- Insulating carrier for the charging contacts on a robot's front.
- Datum: centre of the contact pattern, on the inner face of the front cover; 103 above the floor.
- Front cover: earthed steel, 1.5 thick, with a window 128 × 55.
- Behind the cover, a second sheet reaches down to 22 above the datum. A notch in its lower edge, 172 wide and 11 high, leaves room for the panel.
- Four copper pads, 55 × 21 × 2, centred at (±32.5, ±14). Each has an M4 stud from the middle of its back, for a cable lug.
- The pads must lie just behind the cover's outer face.
- The dock's sprung contacts press each pad with 10 N.
- 29 V, 8 A; dry rooms, wiped daily.
- 200 a year.

The panel has to insulate, hold four pads in place and take 40 N. FR4 epoxy glass plate insulates well and hardly takes up water. At 200 a year, milling from plate avoids a mould.

Acetal would mill more easily, but it burns readily (UL 94 HB), and this panel carries 8 A joints while the robot charges unattended: a loose one can get hot enough to light it. FR4 is V-0: it goes out by itself once the flame is gone. The panel is milled with carbide cutters, and the glass dust is drawn off.

It measures 168 × 62 × 6 and covers the window from behind. Each pad lies in a pocket 1.2 deep, so it stands 0.8 proud of the panel and 0.7 behind the cover's outer face. A flat hand or cloth meets the steel first.

The pockets are 0.4 larger than the pads and stop them turning on their single stud. Ribs of 9.6 and 6.6 mm separate them. From pads to the earthed window edge there are 4 mm at the sides and 3 above and below.

Four 4.5 mm screw holes lie at x ±74, outside the window, where the cover backs the panel.

CAD program (CadQuery, mm):

```python
"""Contact panel, milled from 6 mm FR4 plate (UL 94 V-0). z = 0 on its back, 6 behind the datum; z points out through the window, y up."""

import cadquery as cq

PAD_W = 55
PAD_H = 21
PAD_PITCH = 65
PAD_ROWS = 28
PANEL_W, PANEL_H, PANEL_T, PAD_SEAT, PANEL_SCREW_X = 168, 62, 6, 1.2, 74  # the pads lie just behind the front cover's outer face
PAD_POCKET = (PAD_W + 0.4, PAD_H + 0.4, 3.2)
PANEL_CORNER = 6
CLEAR = {3: 3.4, 4: 4.5, 5: 5.5, 6: 6.6, 8: 9}

pocket_w, pocket_h, pocket_corner = PAD_POCKET
pockets = (
    cq.Workplane("XY", origin=(0, 0, PANEL_T - PAD_SEAT))
    .rarray(PAD_PITCH, PAD_ROWS, 2, 2)
    .rect(pocket_w, pocket_h)
    .extrude(PAD_SEAT)
    .edges("|Z")
    .fillet(pocket_corner)
)

panel = (
    cq.Workplane("XY")
    .box(PANEL_W, PANEL_H, PANEL_T, centered=(True, True, False))
    .edges("|Z")
    .fillet(PANEL_CORNER)
    .faces(">Z")
    .edges()
    .chamfer(1)
    .cut(pockets)
)
panel = (
    panel.faces(">Z")
    .workplane(origin=(0, 0, PANEL_T))
    .rarray(PAD_PITCH, PAD_ROWS, 2, 2)
    .hole(CLEAR[4])
    .faces(">Z")
    .workplane(origin=(0, 0, PANEL_T))
    .rarray(2 * PANEL_SCREW_X, PAD_ROWS, 2, 2)
    .hole(CLEAR[4])
)

result = panel
```
